A power wheelchair's front casters swivel on upright stems. This part carries one stem's bearings at the end of the frame's front cross-member.

- Bearings: two sealed 6203 (17 x 40 x 12 mm). The stem's spacer holds them 29 mm apart, face to face. Their outer rings must not creep.
- Datum: the lower face of the lower bearing, flush with the part's lower end. The fork turns 4 mm below it.
- Cross-member: steel box tube, 30 mm wide and 40 high, from 14 to 54 mm above the datum. Its end is cut to fit this part, and the joint is permanent.
- Above the upper bearing, a sealing cap plugs 7 mm deep into a 40 mm bore.
- Load: 1,400 N upward and a 70 N m tilting moment from the wheel's trail.
- Indoor use. Ten a year.

The tilting moment loads each bearing with 70 N m / 41 mm = 1,700 N, so both seats must be round and in line. The tube is turned from S355 bar, which welds to the cross-member. Welding would pull finished seats out of line, so stock stays inside and they are bored afterwards.

The outside is 45 mm, which leaves 2.5 mm round each bearing. Between the seats the bore narrows to 35 mm. That gives a 5 mm wall over most of the weld, and a 2.5 mm shoulder for each outer ring. The lower shoulder takes the 1,400 N on 295 mm2, about 5 MPa.

The seats are bored to 39.99 mm for a press fit. The upper one is 20 mm deep: 12 for the bearing and 8 for the cap's 7 mm skirt. Total height is 61 mm. Small chamfers at both mouths start the bearings straight.

The model, in build123d:

```python
"""Head tube."""

import math
from build123d import *

SEAT_FIT = 0.01  # k6 bearing seats stand this much over size
BORE_FIT = 0.01  # M7 bores for bearings and dowels lie this much under size
PUSH_FIT = 0.01  # H7 bores lie this much over size and h6 journals under it, where a bearing's ring goes in by hand
SLIP = 0.03  # clearance of keyed and sliding seats, taken off the shaft
CASTER_BEAD_R = 51
CASTER_BEAD_W = 50
CASTER_BEARING_Z = 21
HEAD_D = 45
HEAD_H = 61
HEAD_GAP = 29
HEAD_WAIST = 35
STEM_D = 17
HEAD_BORE = 40
STEM_BEARING_W = 12
WALL = 2
REAR_POST_TOP = 540
HANGER_POST_TOP = 437
HANGER_SLOT = (6.1, 10)
MODULE = 1.5
PINION_TEETH = 18
GEAR_TEETH = 54
WHEEL_TEETH = 40
WORM_WHEEL_R = MODULE * WHEEL_TEETH / 2
LAY_X = -MODULE * (PINION_TEETH + GEAR_TEETH) / 2
BOX_FRONT = -130
WORM_WHEEL_W = 14
WORM_AT = BOX_FRONT - LAY_X
NEAR_BEARING = WORM_AT + 30
SPIGOT = 3
HANGER_Z = 453
HANGER_HEAD_D = 34
BACK_D = 20
BACK_BOLTS = (425, 465)


def outline(points):
    """A polygon; a third number rounds that corner."""
    with BuildSketch() as sketch:
        with BuildLine():
            Polyline(*[p[:2] for p in points], close=True)
        make_face()
        for p in points:
            if len(p) > 2 and p[2]:
                fillet(sketch.vertices().sort_by_distance((*p[:2], 0))[0], p[2])
    return sketch.sketch


def chamfered(profile):
    """The (radius, z) corners of a turned section; a third number chamfers that corner."""
    out = []
    for k, p in enumerate(profile):
        if len(p) == 2:
            out.append(p)
            continue
        for q in (profile[k - 1], profile[(k + 1) % len(profile)]):
            f = p[2] / math.dist(p[:2], q[:2])
            out.append((p[0] + (q[0] - p[0]) * f, p[1] + (q[1] - p[1]) * f))
    return out


def turned(profile, mode=Mode.ADD):
    revolve(Plane.XZ * outline(chamfered(profile)), Axis.Z, mode=mode)


_r, _w = (HEAD_BORE - BORE_FIT) / 2, STEM_BEARING_W
HEAD_TUBE = [(_r, 0, 0.5), (HEAD_D / 2, 0, 0.5), (HEAD_D / 2, HEAD_H, 0.5), (_r, HEAD_H, 0.5), (_r, _w + HEAD_GAP), (HEAD_WAIST / 2, _w + HEAD_GAP), (HEAD_WAIST / 2, _w), (_r, _w)]
_r, _k = (STEM_D - PUSH_FIT) / 2, (STEM_D + SEAT_FIT) / 2  # the stem slides through both bearings, and its screw draws it onto the lower one's k6 seat
_b, _w, _z, _r = CASTER_BEAD_R, CASTER_BEAD_W / 2, CASTER_BEARING_Z, (22 - BORE_FIT) / 2
WORM_BORE = 28
_r, _w = WORM_WHEEL_R + 1.5 * MODULE, WORM_WHEEL_W / 2
SLEEVE_GROOVE = (26.4, 1.3)
_r, _g, _w, _l = (WORM_BORE - SLIP) / 2, SLEEVE_GROOVE[0] / 2, SLEEVE_GROOVE[1] / 2, -SPIGOT - NEAR_BEARING - 8 - 0.2
HEAD_ROOF = HANGER_POST_TOP - HANGER_Z
HANGER_PIN_Z, _r = HEAD_ROOF - HANGER_SLOT[1] + 4, HANGER_HEAD_D / 2
_z, _r = BACK_BOLTS[0] - 15 - REAR_POST_TOP, BACK_D / 2 - WALL - 0.2

with BuildPart() as part:
    turned(HEAD_TUBE)

result = part.part
```
